This is the left half of the gearbox and chassis of a walking plush toy, closed by a right half on the centre plane; 100,000 are needed a year. From the crankshaft's axis, in mm aft and up, it locates 2 mm gear pins at (9.2, 9.2) and (21.5, 11.4), a motor of 20 mm with 15 mm flats at (33, 11.4), 3 mm cross pins at (0, 19), (0, 38) and (88, -3), a 36 x 26.4 x 1.2 mm circuit board centred at 62 with its underside at 1.6, and the tail's 4 mm post, which leans 50 degrees forward from upright at (91, 11); the crank's 7 mm journal turns in it at 119 rpm. A nod rod of 4 x 2.4 mm passes up through the roof 9 mm aft, 10.6 to 13 mm out from the centre plane; a neck spring with a 4.2 mm bore stands on the roof at (-9, 27.5); a slide switch, pushed from below, has its back at (76, -11.8); and the tail's rod runs 0.4 mm outside the flank. A child's push on the head reaches it as 70 N from a tongue, 4.5 mm of whose thickness lies in this half, 11 mm below the upper cross pin, and the mould must open straight, without side cores.

So many axes must keep their distances that one moulding should hold them all. I choose ABS, which shrinks little, with 1.4 mm walls and a depth of 15 mm.

- The crank's journal runs in a greased 7.2 mm bore, lengthened to 3.4 mm by an outside boss.
- The gears' hubs run against a pad and a post, which keep their rims off the wall.
- Ribs cradle the motor, and its face rests on their steps.
- The board slides into a slot on a ledge.
- The head's tongue, when the head is pushed back, meets the fore end of a slot in the roof: 70 N over 1.4 x 4.5 mm is 11 MPa. This half has no aft end, as the nod rod's gap takes it away. When the brow is pushed down, the tongue goes aft and this half takes none of the push: the right half must be made to stop it alone, with 140 N or 22 MPa, about half of what ABS yields at.

Board bay, head slot and the tail post's half bearings all run out of the rim, so the mould needs no side cores. Three screw bosses with sockets take the right half's spigots and line up the bores.

CAD program (CadQuery, mm):

```python
"""Left case. Half of the gear case. It runs on aft as the chassis for board, rear axle and tail.
X runs aft, Y up and Z out from the centre plane; the crankshaft's axis lies at X = 0, Y = 63."""

import math
import cadquery as cq

WALL = 1.4
DRAFT = 0.8
PLAY = 0.3
LEAD_IN = 0.4
SHUT_OFF = 3
CORNER = 0.7
SLIP = 0.12
RUN = 0.2
SCREW_CLEAR = 2.5
SCREW_HEAD = 4.2
MODULE = 0.5
PINION_TEETH, FIRST_TEETH, SECOND_TEETH, OUTPUT_TEETH = 10, 36, 40, 42
CRANK_AT, SECOND_WAY, FIRST_WAY, MOTOR_WAY = (0, 63), 45, 10, 0
MOTOR_D, MOTOR_FLATS, MOTOR_FACE = 20, 15, 7.5  # 130-size can
MOTOR_SHAFT = (2, 9.5)
FIRST_Z = (10, 13)
SECOND_Z = (5.6, 8.4)
GEAR_HUB_D, GEAR_PIN, GEAR_PIN_Z = 4.2, (2, 24), -8
JOURNAL_D = 7
JOURNAL_BOSS = 17
CASE_HALF, CASE_TOP, CASE_REAR_TOP, CASE_REAR_FOOT, GEAR_ROOM_END = 15, 90.5, 70, 54, 42.6
CASE_BOTTOM = [(-13.5, 49, 4), (14.5, 49, 4), (14.5, 60, 1), (76, 60, 2), (82, CASE_REAR_FOOT, 4)]
CASE_ROOF = [(78, CASE_REAR_TOP, 3), (GEAR_ROOM_END, CASE_REAR_TOP, 0.6), (GEAR_ROOM_END, CASE_TOP, 4), (-13.5, CASE_TOP, 4)]
TAIL_HOUSING = [(17, -11.8, 4), (17, 6, 3), (4.2, 6, 2), (4.2, -8, 1)]  # the case's slanted end: along the tail's post, out toward the tail, radius
CASE_EAR = [(-5, 89.6, 0.5), (18, 89.6, 0.5), (18, 106, 4), (-5, 106, 4)]
CASE_SCREWS, CASE_BOSS_D, CASE_SEAT = [(10.5, 53), (-9.5, 86.5), (94.5, 58)], 6, 9
BOARD_BAY, ROD_GAP_END = (45, 86), 13.5
TAIL_GUIDE = [(68, 66, 0.5), (82, 66, 0.5), (82, 77, 3), (68, 77, 3)]  # the tail rod lies beside this tab all through its stroke, so it can't land on the wall's edge
BOARD_X, BOARD_Y, BOARD, BOARD_SLOT = 62, 64.6, (36, 26.4, 1.2), 4.5
LEG_ARM = 19
AXLE_AT = (88, 60)
CRANK_ANGLE = -65
CRANK_TOP = 21.5
LEG_HUB = (7, 6)
LINK = 1.2
CROSS_PIN = (3, 65)
PIN_SEAT = 3.5
NECK_AT, NECK_PIN, NOD_ARM, NOD_THROW, NOD_PHASE = (0, 101), (3, 40), 13, 1.4, 60
NECK_BOSS = 16.5
CARRIER = [(-13, 2, 1.6), (-4, 2, 0.6), (-4, -13.5, 1.6), (4, -13.5, 1.6), (4, 4, 6), (7, 14, 6), (7, 45, 8), (-10, 45, 8), (-33, 22, 5), (-29, 12, 3), (-13, 12, 2)]
TONGUE_HALF, NOD_SPARE = CARRIER[3][0], 1  # the stops lie a degree beyond the nod
CARRIER_HALF = 4.5
NECK_SPRING_X = -9
TAIL_PIVOT = (91, 74)
TAIL_LEAN = 50
TAIL_POST_D = 4
SWITCH_AT = (30, 1.4)
SWITCH = (12.7, 6.4, 6.6)
BOX_X = 46
BOX_Z = 43.4


def polar(at, r, angle):
    return at[0] + r * math.cos(math.radians(angle)), at[1] + r * math.sin(math.radians(angle))


def peg(at, z0, z1, d, draft=DRAFT):
    """A round boss or hole of diameter d at z0 that narrows toward z1."""
    foot, way, high = cq.Vector(*at, z0), cq.Vector(0, 0, math.copysign(1, z1 - z0)), abs(z1 - z0)
    if not draft:
        return cq.Solid.makeCylinder(d / 2, high, foot, way)
    return cq.Solid.makeCone(d / 2, d / 2 - high * math.tan(math.radians(draft)), high, foot, way)


def boss(body, at, z0, z1, d):
    """Adds a peg that stands free on a wall at z0, with a rounded root."""
    root = cq.selectors.NearestToPointSelector((*at, z0))
    return body.union(peg(at, z0, z1, d)).edges("%CIRCLE").edges(root).fillet(CORNER)


def bore(at, z0, z1, d):
    """A plain hole with a lead-in at its mouth."""
    mouth = peg(at, z0, z0 + math.copysign(LEAD_IN, z1 - z0), d + 1.5 * LEAD_IN, 40)
    return peg(at, z0, z1, d, 0).fuse(mouth)


def flare(at, z0, z1, d):
    """Widens a hole of diameter d from z0 on toward z1, so that it leaves the mould."""
    return peg(at, z0, z1, d, -0.6)


def wedge(xs, ys, z0, z1, draft=DRAFT):
    """A block over two spans at z0 that narrows toward z1."""
    def ring(z, inset):
        (x0, x1), (y0, y1) = sorted(xs), sorted(ys)
        return cq.Wire.makePolygon(
            [(x0 + inset, y0 + inset, z), (x1 - inset, y0 + inset, z), (x1 - inset, y1 - inset, z), (x0 + inset, y1 - inset, z)],
            close=True,
        )
    return cq.Solid.makeLoft([ring(z0, 0), ring(z1, abs(z1 - z0) * math.tan(math.radians(draft)))], True)


def notch(xs, ys, deep):
    """An opening that runs out of a rim on Z = 0: it has these spans at its bottom, and widens toward the rim."""
    return wedge(xs, ys, deep, -1, -SHUT_OFF)


def span(middle, size):
    return middle - size / 2, middle + size / 2


def outline(points, z=0.0, inset=0.0, least=0.3):
    """A closed wire at height z from corners (x, y, radius), anticlockwise, moved inward by inset; no radius gets smaller than least."""
    ends = []
    for before, (x, y, r), after in zip(points[-1:] + points[:-1], points, points[1:] + points[:1]):
        corner = cq.Vector(x, y)
        a, b = (corner - cq.Vector(*before[:2])).normalized(), (cq.Vector(*after[:2]) - corner).normalized()
        turn = math.atan2(a.cross(b).z, a.dot(b))
        way, inward = math.copysign(1, turn), (cq.Vector(-a.y, a.x) + cq.Vector(-b.y, b.x)).normalized()
        corner, r = corner + inward * (inset / math.cos(turn / 2)), max(r - way * inset, least)
        reach = r * abs(math.tan(turn / 2))
        ends.append((corner - a * reach, corner + inward * (way * r * (1 / math.cos(turn / 2) - 1)), corner + b * reach))
    path = cq.Workplane("XY", origin=(0, 0, z)).moveTo(ends[-1][2].x, ends[-1][2].y)
    for start, middle, end in ends:
        path = path.lineTo(start.x, start.y).threePointArc(middle, end)
    return path.close()


def drafted(points, z0, z1, inset=0.0, least=0.3):
    """An outline drawn from z0 to z1, narrowing on its way."""
    more = abs(z1 - z0) * math.tan(math.radians(DRAFT))
    return cq.Solid.makeLoft([outline(points, z, i, least).val() for z, i in ((z0, inset), (z1, inset + more))], True)


def pocket(points, z0, z1, inset):
    """The room inside an outline's walls, open at z0, with rounded corners round its floor."""
    room = drafted(points, z0, z1, inset, least=CORNER + 0.2)
    return cq.Workplane(obj=room).faces(">Z").edges().fillet(CORNER)


def heading(a, b):
    return math.degrees(math.atan2(b[1] - a[1], b[0] - a[0]))


def meet(a, ra, b, rb):
    """Where two circles cross, to the left of the line from a to b."""
    d = math.dist(a, b)
    return polar(a, ra, heading(a, b) + math.degrees(math.acos((ra * ra + d * d - rb * rb) / (2 * ra * d))))


def centres(teeth):
    return MODULE * (PINION_TEETH + teeth) / 2


SECOND_AT = polar(CRANK_AT, centres(OUTPUT_TEETH), SECOND_WAY)
FIRST_AT = polar(SECOND_AT, centres(SECOND_TEETH), FIRST_WAY)
MOTOR_AT = polar(FIRST_AT, centres(FIRST_TEETH), MOTOR_WAY)
GUIDE_AT = polar(CRANK_AT, LEG_ARM, 90)
CASE_IN = CASE_HALF - WALL
LINK_Z = CRANK_TOP + PLAY
LEG_Z = LINK_Z + LINK + PLAY
ECCENTRIC_AT = polar(CRANK_AT, NOD_THROW, CRANK_ANGLE + NOD_PHASE)
NOD_PIN_AT = polar(NECK_AT, NOD_ARM, 0)
NOD_ROD = math.dist(ECCENTRIC_AT, NOD_PIN_AT)
NOD_STOPS = [heading(NECK_AT, meet(NECK_AT, NOD_ARM, CRANK_AT, NOD_ROD + way * NOD_THROW)) + way * NOD_SPARE for way in (-1, 1)]
CASE = [*CASE_BOTTOM, *((*polar(polar(TAIL_PIVOT, down, TAIL_LEAN - 90), out, TAIL_LEAN), r) for down, out, r in TAIL_HOUSING), *CASE_ROOF]


def case_notches():
    """Openings that run out of the rim: the board's bay, the slot that stops the head, the nod rod's gap, and half of each bearing of the tail's post."""
    roof = (CASE_TOP - WALL - 2 * CORNER, CASE_TOP + 3)
    stops = [NECK_AT[0] + math.copysign(TONGUE_HALF / math.cos(a), a) + (NECK_AT[1] - CASE_TOP + WALL) * math.tan(a) for a in map(math.radians, NOD_STOPS)]
    gaps = [
        notch(BOARD_BAY, (BOARD_Y - WALL, CASE_REAR_TOP + 3), CASE_IN),
        wedge(stops, roof, 0, CARRIER_HALF + 2 * PLAY),
        wedge((stops[1] - 1, ROD_GAP_END), roof, 0, CASE_IN),
    ]
    walls = [TAIL_HOUSING[2][0], TAIL_HOUSING[0][0] - WALL]
    down = cq.Vector(*polar((0, 0), 1, TAIL_LEAN - 90), 0)
    return gaps + [
        cq.Solid.makeCylinder((TAIL_POST_D + RUN) / 2, WALL + 1, cq.Vector(*polar(TAIL_PIVOT, at - 0.5, TAIL_LEAN - 90), 0), down)
        for at in walls
    ]


case = cq.Workplane(obj=drafted(CASE, 0, CASE_HALF)).cut(pocket(CASE, 0, CASE_IN, WALL))
case = case.union(wedge((GEAR_ROOM_END - WALL - 0.3, GEAR_ROOM_END), (CASE[2][1] + 0.6, CASE_REAR_TOP), CASE_IN, 0))

# the ear for the neck pin, on a foot that leans out
ear_middle = (CASE_EAR[0][0] + CASE_EAR[1][0]) / 2
case = (
    case.union(outline(CASE_EAR, CASE_IN).extrude(WALL))
    .union(wedge((CASE_EAR[0][0] - 1.6, CASE_EAR[1][0] + 1.6), (CASE_TOP - 1, CASE_TOP + 0.4), CASE_HALF, 0))
    .edges(cq.selectors.NearestToPointSelector((ear_middle, CASE_TOP + 0.4, CASE_IN)))
    .fillet(CORNER)
)
case = boss(case, NECK_AT, CASE_HALF, NECK_BOSS, CASE_BOSS_D + 1)
for gap in case_notches():
    case = case.cut(gap)

# a prop behind the slide switch takes the finger's push
prop = BOX_X + SWITCH_AT[0] + SWITCH[2] / 2 - 0.2
case = case.union(wedge((prop - WALL - 0.2, prop), (BOX_Z + SWITCH_AT[1] + SWITCH[1] + 0.05, CASE_BOTTOM[3][1] - 1.8), 0, SWITCH[0] / 2 - PLAY, 0.6))

for at, top in ((GUIDE_AT, LEG_Z - PLAY), (AXLE_AT, LEG_Z - LEG_HUB[1] - PLAY)):
    case = boss(case, at, CASE_HALF, top, CASE_BOSS_D + 1)
    case = case.cut(bore(at, top, CASE_IN, CROSS_PIN[0] + SLIP))
case = case.cut(flare(GUIDE_AT, LEG_Z - PLAY - PIN_SEAT, CASE_IN, CROSS_PIN[0] + SLIP))
case = case.cut(bore(NECK_AT, NECK_BOSS, CASE_IN, NECK_PIN[0] + SLIP))

# the crank's bearing, greased: 3 N at 44 mm/s
case = boss(case, CRANK_AT, CASE_HALF, JOURNAL_BOSS, JOURNAL_D + 2 * WALL + 0.8)
case = case.cut(bore(CRANK_AT, JOURNAL_BOSS, CASE_IN, JOURNAL_D + RUN))

for at in CASE_SCREWS:
    case = (
        case.union(peg(at, CASE_IN, 0, CASE_BOSS_D + 0.4))
        .union(peg(at, CASE_IN, CASE_SEAT - WALL, CASE_BOSS_D + 1.2))
        .cut(peg(at, CASE_HALF, CASE_SEAT, SCREW_HEAD + 0.5))
        .cut(flare(at, CASE_SEAT, 0, SCREW_CLEAR))
        .cut(bore(at, 0, 1.2, SCREW_HEAD + SLIP))
    )

# the board drops into its bay and slides forward on a ledge, into a slot
front = BOARD_X - BOARD[0] / 2
case = (
    case.union(wedge((front - WALL, front + BOARD[0] + BOARD_SLOT), (BOARD_Y - WALL, BOARD_Y), CASE_IN, CASE_IN - 1.8, 0))
    .union(wedge((front - WALL, front + BOARD_SLOT), (BOARD_Y, BOARD_Y + BOARD[2] + WALL), CASE_IN, CASE_IN - 1.8, 0))
    .cut(wedge((front, front + BOARD[0]), (BOARD_Y, BOARD_Y + BOARD[2] + RUN), 0, CASE_IN, 0))
)

# half of the neck spring's peg
case = case.union(
    cq.Workplane("XZ", origin=(NECK_SPRING_X, CASE_TOP - 0.5, 0))
    .moveTo(-1.9, 0)
    .threePointArc((0, 1.9), (1.9, 0))
    .close()
    .extrude(-2.5)
)

# the motor lies between ribs, its face on their steps; the aft one takes the pinion's thrust
for y0, y1 in ((CASE[2][1] + 0.6, MOTOR_AT[1] - 5), (MOTOR_AT[1] + 5, CASE_TOP - 0.6)):
    case = case.union(wedge(span(MOTOR_AT[0], WALL + 0.2), (y0, y1), CASE_IN, 0))
case = case.union(wedge((MOTOR_AT[0] + 5, GEAR_ROOM_END - 0.6), span(MOTOR_AT[1], WALL + 0.2), CASE_IN, 0))
case = case.cut(
    wedge(span(MOTOR_AT[0], MOTOR_FLATS + SLIP + MOTOR_FACE / 50), span(MOTOR_AT[1], MOTOR_D + SLIP + MOTOR_FACE / 50), 0, MOTOR_FACE, 0.6)
)

case = case.union(outline(TAIL_GUIDE, CASE_IN).extrude(WALL))
case = case.cut(peg(MOTOR_AT, CASE_IN, CASE_HALF, MOTOR_SHAFT[0] + 1, 0))

# the gears' hubs run against a pad and a post, which keep their rims off the wall
case = case.union(peg(FIRST_AT, CASE_IN, FIRST_Z[1] + PLAY, GEAR_HUB_D + 0.4))
case = boss(case, SECOND_AT, CASE_IN, SECOND_Z[1] + PLAY, GEAR_HUB_D + 0.1)
for at, wheel_z in ((FIRST_AT, FIRST_Z), (SECOND_AT, SECOND_Z)):
    case = case.union(peg(at, CASE_HALF, GEAR_PIN_Z + GEAR_PIN[1] + 1.1, GEAR_HUB_D + 0.4))
    case = case.cut(bore(at, wheel_z[1] + PLAY, GEAR_PIN_Z + GEAR_PIN[1], GEAR_PIN[0] + 0.05))
case = case.cut(flare(SECOND_AT, FIRST_Z[1], SECOND_Z[1], GEAR_PIN[0] + 0.05))

result = case
```
